Each rear bore of a small air cylinder, 12 mm in diameter, needs a removable plug that holds air at 0.7 MPa, 1.05 MPa at proof; 6,000 are needed a year. Measured from the cylinder's rear face, the mouth is 13 mm wide and narrows to the bore in a cone at 20° to its axis that starts 4.0 mm in, and a 1 mm circlip of about 11 mm inner diameter ends at 3.1 mm. A 9.5 x 1.5 mm O-ring does the sealing, a 2.5 mm air passage enters the bore centred at 10 mm, and the piston can come as near as 9.8 mm.

Proof pressure pushes the plug out with π/4 x 12² x 1.05 = 119 N. On the circlip's ring that is about 4 MPa, so acetal is strong enough, and 6,000 a year repay a mould.

The 12.8 mm flange sits between circlip and cone with 0.2 mm of end play, so the bore needs no separate shoulder. The O-ring groove is 9.6 mm in diameter. It leaves the 1.5 mm cord 1.2 mm of room, a squeeze of 20%. Two slides in the mould form it.

The cap is 6.2 mm long and ends 9.3 mm from the rear face, 0.5 mm short of the piston's nearest place. Its nose tapers over the last 0.6 mm, just where the air passage enters, and so leaves it open.

A dish and a drafted dimple in the outer face thin the middle to 2.4 mm, as a solid slug would sink while it cools.

The part in CadQuery (millimetres):

```python
"""Head cap. From its dished outer face along z."""

import math
import cadquery as cq

EDGE = 0.3  # radius of the dish's rim
SEAL_ANGLE = 20  # of the bore's lead-in cone, to the axis; the flange's cone follows it
SEAL_SLOPE = math.tan(math.radians(SEAL_ANGLE))
CAP_FLANGE_D, CAP_FLANGE = 12.8, 1
DISH_D, DISH_FLOOR_D, DISH_DEPTH, DISH_R = 10.4, 8, 2.2, 1
DIMPLE_D, DIMPLE_DEPTH, DIMPLE_DRAFT, DIMPLE_R = 6, 1.6, 3, 0.4
CAP_L, CAP_D, CAP_GROOVE_Z, NOSE_D, NOSE_L = 6.2, 11.8, 2.8, 10.6, 0.6
GLAND_D = 9.6
GLAND_W = 2
GLAND_R = 0.4
CAP_CONE = (CAP_FLANGE_D - CAP_D) / 2 / SEAL_SLOPE  # the flange stops on the lead-in


def rounded_outline(corners):
    """A closed outline through corners (x, y) or (x, y, radius)."""
    points = [c[:2] for c in corners]
    outline = cq.Sketch().polygon(points + points[:1])
    for x, y, radius in (c for c in corners if len(c) == 3):
        outline.reset().vertices(cq.selectors.NearestToPointSelector((x, y, 0))).fillet(radius)
    return outline.reset()


r, gland, flange, dimple = CAP_D / 2, GLAND_D / 2, CAP_FLANGE_D / 2, DISH_DEPTH + DIMPLE_DEPTH
draft = DIMPLE_DEPTH * math.tan(math.radians(DIMPLE_DRAFT))
half_section = rounded_outline([
    (0, dimple), (DIMPLE_D / 2 - draft, dimple, DIMPLE_R), (DIMPLE_D / 2, DISH_DEPTH), (DISH_FLOOR_D / 2, DISH_DEPTH, DISH_R), (DISH_D / 2, 0, EDGE),
    (flange, 0), (flange, CAP_FLANGE), (r, CAP_FLANGE + CAP_CONE),
    (r, CAP_GROOVE_Z), (gland, CAP_GROOVE_Z, GLAND_R), (gland, CAP_GROOVE_Z + GLAND_W, GLAND_R), (r, CAP_GROOVE_Z + GLAND_W),
    (r, CAP_L - NOSE_L), (NOSE_D / 2, CAP_L), (0, CAP_L)])

result = cq.Workplane("XZ").placeSketch(half_section).revolve(360, (0, 0, 0), (0, 1, 0))
```
